This plate ties the two rods of a flat air cylinder together and carries the customer's tool. Origin: the middle of the tool face, depth measured backwards.

- Rods: 7.97 mm, at 12.5 mm each side, with their ends 7 mm deep. They must be free to find their own bearings before being clamped. M5 x 16 screws hold them from the front, heads 8.5 x 3.65 mm, below the face.
- Tool threads, 22.5 mm each side: M5 in the face, M4 from above.
- Return stop: a 12 mm screw head on the centre line, 9 mm deep, strikes a rubber pad with 1,300 N. The pad is 6.5 mm tall and takes about 610 mm³. It snaps in by a 12 x 1 mm bead under an 11.3 mm body; the upper 4.5 mm, 400 mm³ of it, must stand free with room to bulge.
- Room: 58 wide, 20 high, 14 deep.
- 10 million strokes; light weight matters. 5,000 a year.

The blow lands midway between rods 25 mm apart, so the centre section decides the plate. It is 56 x 18 x 10 mm, milled from 6061-T6 flat bar and anodised.

The pad's recess is 13 mm across and 5.5 mm deep: wide enough for the 12 mm head and the bulge, and no wider, because the rims above and below are only 2.5 mm. With a section modulus of about 109 mm³ there, 1,300 × 25 / 4 / 109 gives about 75 MPa. Fatigue remains to be tested. An 11 mm seat with a 12 mm undercut keeps the pad, and a 1 mm hole vents it.

The rod seats are 8.1 mm across and 3 mm deep, so each rod can shift before clamping. Counterbores 4 mm deep sink the screw heads and leave 3 mm to clamp.

The M4 holes run right through and cross the M5 holes, so the M5 threads are broken from 3 mm down.

The model, in build123d:

```python
"""Yoke plate. Origin in the middle of the tool face; the back lies towards +Y."""

import math
from build123d import *

PITCH = {4: 0.7, 5: 0.8}
POINT = 140  # point angle of the drills
EDGE = 0.1  # broken edges
LEAD = 0.3  # lead-in chamfers
ROD_PITCH = 25
YOKE_W, YOKE_H, YOKE_T, YOKE_R = 56, 18, 10, 0.5
YOKE_GAP = 6
TOOL_PITCH = 45
TOOL_M, TOOL_DEPTH = 5, 5  # tool holes in the face; they end in the upright holes
TOP_M = 4  # upright tool holes; they run right through
HEAD_BORE, HEAD_BORE_DEPTH, HEAD_EDGE = 9, 4, 0.2
SCREW_HOLE = 5.3
ROD_SEAT_D, ROD_SEAT_DEPTH = 8.1, 3  # the play lets each rod find its bushes before its screw is tightened
VENT_Z, VENT_D = 3.5, 1  # lets the air out from under the stop pad
RECESS_D, RECESS_DEPTH, RECESS_R = 13, 5.5, 0.5  # takes the adjusting screw's head, and lets the stop pad bulge; the rims above and below it carry the yoke's bending
PAD_SEAT_D, PAD_SEAT_DEPTH, PAD_SEAT_EDGE = 11, 2, 0.2  # in the floor of the recess
BEAD_D, BEAD_W = 12, 1  # undercut that keeps the pad
ROD_XS = (-ROD_PITCH / 2, ROD_PITCH / 2)
TOOL_XS = (-TOOL_PITCH / 2, TOOL_PITCH / 2)
YOKE_Y = -YOKE_GAP - YOKE_T
PAD_Y = -YOKE_GAP - RECESS_DEPTH - PAD_SEAT_DEPTH
ON_END = (Align.CENTER, Align.CENTER, Align.MIN)
HANGING = (Align.CENTER, Align.CENTER, Align.MAX)


def tap_drill(m):
    return m - PITCH[m]


def drill_depth(m, thread):
    """How deep the tap drill's full diameter goes for a blind thread."""
    return thread + 1.5 * PITCH[m]


def point_length(d):
    return d / 2 / math.tan(math.radians(POINT / 2))


def half_section(*corners):
    """The face to revolve about Z, through (diameter, z) corners."""
    with BuildSketch(Plane.XZ) as half:
        with BuildLine():
            Polyline(*[(d / 2, z) for d, z in corners], close=True)
        make_face()
    return half.sketch


def circles(builder, *places):
    """The round edges of a turned piece at these (diameter, z)."""
    return [e for e in builder.edges().filter_by(GeomType.CIRCLE) if any(abs(2 * e.radius - d) + abs(e.arc_center.Z - z) < 1e-4 for d, z in places)]


def blind_thread(m, depth, pointed=True):
    """A blind tapped hole that runs from the origin to -Z."""
    core, floor = tap_drill(m), drill_depth(m, depth)
    with BuildPart() as hole:
        revolve(half_section((0, 0), (m, 0), (m, -depth), (core, -depth), (core, -floor), (0, -floor - pointed * point_length(core))), Axis.Z)
    return hole.part


def counterbore(d, depth, edge):
    """A flat-bottomed hole with a chamfered mouth that runs from the origin to -Z."""
    with BuildPart() as hole:
        revolve(half_section((0, 0), (d + 2 * edge, 0), (d, -edge), (d, -depth), (0, -depth)), Axis.Z)
    return hole.part


def pad_pocket():
    """Recess, seat and undercut for the stop pad, from the origin to -Z."""
    with BuildPart() as pocket:
        add(counterbore(RECESS_D, RECESS_DEPTH, LEAD))
        fillet(circles(pocket, (RECESS_D, -RECESS_DEPTH)), RECESS_R)
        with Locations((0, 0, -RECESS_DEPTH)):
            add(counterbore(PAD_SEAT_D, PAD_SEAT_DEPTH, PAD_SEAT_EDGE))
        with Locations((0, 0, -RECESS_DEPTH - PAD_SEAT_DEPTH)):
            Cylinder(BEAD_D / 2, BEAD_W, align=ON_END)
    return pocket.part


with BuildPart() as yoke:
    with BuildSketch(Plane.XZ):
        RectangleRounded(YOKE_W, YOKE_H, YOKE_R)
    extrude(amount=-YOKE_T)
    chamfer([e for face in yoke.faces().filter_by(Plane.XZ) for e in face.edges()], EDGE)
    with Locations(*[Location((x, 0, 0), (90, 0, 0)) for x in ROD_XS]):
        Hole(SCREW_HOLE / 2, YOKE_T)
        add(counterbore(HEAD_BORE, HEAD_BORE_DEPTH, HEAD_EDGE), mode=Mode.SUBTRACT)
        with Locations((0, 0, -HEAD_BORE_DEPTH)):
            Cone(SCREW_HOLE / 2, SCREW_HOLE / 2 + HEAD_EDGE, HEAD_EDGE, align=HANGING, mode=Mode.SUBTRACT)  # clears the radius under the head
    with Locations(*[Location((x, YOKE_T, 0), (-90, 0, 0)) for x in ROD_XS]):
        add(counterbore(ROD_SEAT_D, ROD_SEAT_DEPTH, LEAD), mode=Mode.SUBTRACT)
    with Locations(Location((0, YOKE_T, 0), (-90, 0, 0))):
        add(pad_pocket(), mode=Mode.SUBTRACT)
    with Locations(Location((0, PAD_Y - YOKE_Y, VENT_Z), (-90, 0, 0))):
        add(counterbore(VENT_D, YOKE_T, LEAD), mode=Mode.SUBTRACT)
    with Locations(*[Location((x, 0, 0), (90, 0, 0)) for x in TOOL_XS]):
        add(blind_thread(TOOL_M, TOOL_DEPTH, pointed=False), mode=Mode.SUBTRACT)
    with Locations(*[(x, YOKE_T / 2, YOKE_H / 2) for x in TOOL_XS]):
        Hole(TOP_M / 2, YOKE_H)

result = yoke.part
```
